Shaft of a 6,000 rpm servo motor with brake and encoder; 6,000 a year. Datum: the shoulder behind the output end, plus inwards; mm.

- Output, −20 to 0: 9 k6, key 3 × 3 × 16, M3 centre thread.
- Flange hole 12.4, from 0.8 to 2.9.
- Front bearing: bore 12, 4.5 to 12.5.
- Rotor core and end rings: bore 14, 18.5 to 66.5, fitted from the front. Two opposite tongues on the core, 2.9 wide, reach in to radius 6.3.
- Brake hub: bore 13, 70 to 78.2, fitted from the rear, slid to set its gap; key 3 × 3 × 6. The brake's fixed bore is 14, from 80 to 98.
- Rear bearing: bore 10, 98.5 to 106.5, with a circlip behind; it locates the shaft.
- Encoder rotor: bore 6, shaft end at 116, M3 screw.
- 200 N sideways at −10, 50 N axial, 2.4 Nm peak.

Parts arrive from both ends, so the steps fall away both ways from one collar, 17.5 mm across, between core and brake. The core's rear ring stops against it. C45 bar is turned between centres, the keyways and grooves are milled, and every seat is ground.

The bearing journals are 0.005 mm over size for a light press. The core's seat is 14.02 mm; the brake's is 12.99 mm, so its hub can slide. Behind that, a 12.2 mm neck lets the hub pass and clears the brake's fixed bore.

Two grooves take the core's tongues. Their floors lie at radius 6.15 mm, just outside the 6.0 mm front journal, so they run out at the front without cutting the bearing's seat.

Each ground shoulder has a relief 0.2 mm deep for the wheel. The one at the output shoulder is the weakest section under load, 8.6 mm: 200 N × 10 mm gives 32 MPa in bending, and 2.4 Nm gives 19 MPa in shear.

CAD program (build123d, mm):

```python
"""Shaft."""

import math
from build123d import *

PITCH = {1.6: 0.35, 2.5: 0.45, 3: 0.5}  # metric coarse threads
FRONT_BEARING, FRONT_BEARING_Z = (12, 28, 8, 17.1), 4.5  # 6001-2RS, floating
REAR_BEARING, REAR_BEARING_Z = (10, 26, 8, 15.1), 98.5  # 6000-2RS, fixed
K_FIT = 0.005
REAR_BEARING_END = REAR_BEARING_Z + REAR_BEARING[2]
CLIP_GROOVE = 9.6
CLIP_SLOT = 1.1
SHEET = 0.5
STATOR_SHEETS = 84
STATOR_Z = 21.5
STATOR_END = STATOR_Z + STATOR_SHEETS * SHEET
STATOR_MIDDLE = (STATOR_Z + STATOR_END) / 2
ROW_SHEETS = 42
ROW_LONG = ROW_SHEETS * SHEET
ROTOR_END = STATOR_MIDDLE + ROW_LONG
CORE_BORE = 14
TONGUE_FLOOR = 6.15
RING_T = 3
END_D, END_LONG = 9, 20  # DIN 748, 9 k6 x 20
KEY_B, KEY_L, KEYWAY_DEEP, KEY_Z = 3, 16, 1.8, -10.7  # DIN 6885 A 3 x 3 x 16
KEYWAY_WIDE = KEY_B - 0.02  # P9
COLLAR_D, COLLAR_END, BRAKE_SEAT_D, NECK_D, ENCODER_SEAT_D = 17.5, 69, 13, 12.2, 6
PRESS, SLIDE = 0.02, 0.01  # interference of the rotor core's seat, and play of the brake hub's; both are keyed as well
ENCODER_SEAT_Z, SHAFT_END = 109.5, 116
RELIEF_WIDE, RELIEF_DEEP = 1, 0.2  # run-out for the grinding wheel
CENTRE_D, CENTRE_THREAD, CENTRE_SINK = 3, 9, 4  # M3 centre holes
POLE_FACE = 80
BRAKE_GAP = 0.2
ARMATURE_T = 2.6
ARMATURE_Z = POLE_FACE - BRAKE_GAP - ARMATURE_T
BRAKE_HUB_END, BRAKE_KEY_L, BRAKE_KEY_Z = ARMATURE_Z + 1, 6, 73.5  # DIN 6885 A 3 x 3 x 6


def lean(depth, draft):
    return depth * math.tan(math.radians(draft))


def outline(corners, plane=Plane.XY):
    """A face through corners (x, y) or (x, y, radius)."""
    with BuildSketch(plane) as face:
        with BuildLine():
            Polyline([c[:2] for c in corners], close=True)
        make_face()
        for radius in sorted({c[2] for c in corners if len(c) > 2}):
            spots = [c[:2] for c in corners if c[2:] == (radius,)]
            fillet([v for v in face.vertices() if any(math.dist((v.X, v.Y), s) < 1e-4 for s in spots)], radius)
    return face.sketch


def section(corners):
    """Half a section through a round piece, corners as (radius, z)."""
    return outline(corners, Plane.XZ)


def band(inner_d, outer_d, z0, z1):
    return section([(inner_d / 2, z0), (outer_d / 2, z0), (outer_d / 2, z1), (inner_d / 2, z1)])


def core_depth(d, thread):
    return thread + 1.6 * PITCH[d]


def tapped_hole(d, thread):
    """From z = 0 downwards: the thread, the drilled run-out under it and the drill's point."""
    core, floor = (d - PITCH[d]) / 2, -core_depth(d, thread)
    with BuildPart() as hole:
        revolve(section([(0, 0), (d / 2, 0), (d / 2, -thread), (core, -thread), (core, floor), (0, floor - lean(core, 20))]))
    return hole.part


CORE_SEAT_Z = FRONT_BEARING_Z + FRONT_BEARING[2]
SHAFT_STEPS = [(END_D + K_FIT, -END_LONG, 0, True), (FRONT_BEARING[0] + K_FIT, 0, CORE_SEAT_Z, True), (CORE_BORE + PRESS, CORE_SEAT_Z, ROTOR_END + RING_T, True),
               (COLLAR_D, ROTOR_END + RING_T, COLLAR_END, False), (BRAKE_SEAT_D - SLIDE, COLLAR_END, BRAKE_HUB_END, True), (NECK_D, BRAKE_HUB_END, REAR_BEARING_Z, False),
               (REAR_BEARING[0] + K_FIT, REAR_BEARING_Z, ENCODER_SEAT_Z, True), (ENCODER_SEAT_D, ENCODER_SEAT_Z, SHAFT_END, True)]
SHAFT_COLLAR = 3  # the steps fall away from it to both ends
SHAFT_CHAMFER = 0.3


def shaft_contour(stock=0):
    corners = []
    for k, (d, z0, z1, ground) in enumerate(SHAFT_STEPS):
        r = d / 2 + stock * ground
        edge = min(SHAFT_CHAMFER, (d - SHAFT_STEPS[k + 1][0]) / 4) if SHAFT_COLLAR <= k < len(SHAFT_STEPS) - 1 else SHAFT_CHAMFER
        corners += [(r - edge, z0), (r, z0 + edge)] if k <= SHAFT_COLLAR else [(r, z0)]
        corners += [(r, z1 - edge), (r - edge, z1)] if k >= SHAFT_COLLAR else [(r, z1)]
    return corners


def shaft_grooves():
    """Floor diameter, from, to: a relief at each ground shoulder, and the circlip's groove."""
    reliefs = [(d - 2 * RELIEF_DEEP, *((z1 - RELIEF_WIDE, z1) if k < SHAFT_COLLAR else (z0, z0 + RELIEF_WIDE))) for k, (d, z0, z1, ground) in enumerate(SHAFT_STEPS) if ground]
    return reliefs + [(CLIP_GROOVE, REAR_BEARING_END, REAR_BEARING_END + CLIP_SLOT)]


KEYWAY = Plane(origin=(0, KEYWAY_DEEP - END_D / 2, KEY_Z), x_dir=(0, 0, 1), z_dir=(0, -1, 0))  # its floor
BRAKE_KEYWAY = Plane(origin=(0, BRAKE_SEAT_D / 2 - KEYWAY_DEEP, BRAKE_KEY_Z), x_dir=(0, 0, 1), z_dir=(0, 1, 0))
CORE_GROOVES = [Plane(origin=(0, side * TONGUE_FLOOR, (CORE_SEAT_Z + ROTOR_END) / 2), x_dir=(0, 0, 1), z_dir=(0, side, 0)) for side in (-1, 1)]
CORE_GROOVE_L = ROTOR_END - CORE_SEAT_Z + KEY_B + 0.6  # open at the front, and full width past the last tongue
KEYWAYS = [(KEYWAY, KEY_L), (BRAKE_KEYWAY, BRAKE_KEY_L), *[(floor, CORE_GROOVE_L) for floor in CORE_GROOVES]]

with BuildPart() as shaft:
    revolve(section([(0, -END_LONG), *shaft_contour(), (0, SHAFT_END)]))
    for floor, z0, z1 in shaft_grooves():
        revolve(band(floor, 2 * COLLAR_D, z0, z1), mode=Mode.SUBTRACT)
    for end, way in ((-END_LONG, -1), (SHAFT_END, 1)):
        with Locations(Plane(origin=(0, 0, end), z_dir=(0, 0, way))):  # 60 degree centres, tapped
            add(tapped_hole(CENTRE_D, CENTRE_THREAD), mode=Mode.SUBTRACT)
            Cone(0, CENTRE_SINK / 2, lean(CENTRE_SINK / 2, 60), align=(Align.CENTER, Align.CENTER, Align.MAX), mode=Mode.SUBTRACT)
    for floor, length in KEYWAYS:
        with BuildSketch(floor):
            SlotOverall(length, KEYWAY_WIDE)
        extrude(amount=KEY_B, mode=Mode.SUBTRACT)

result = shaft.part
```
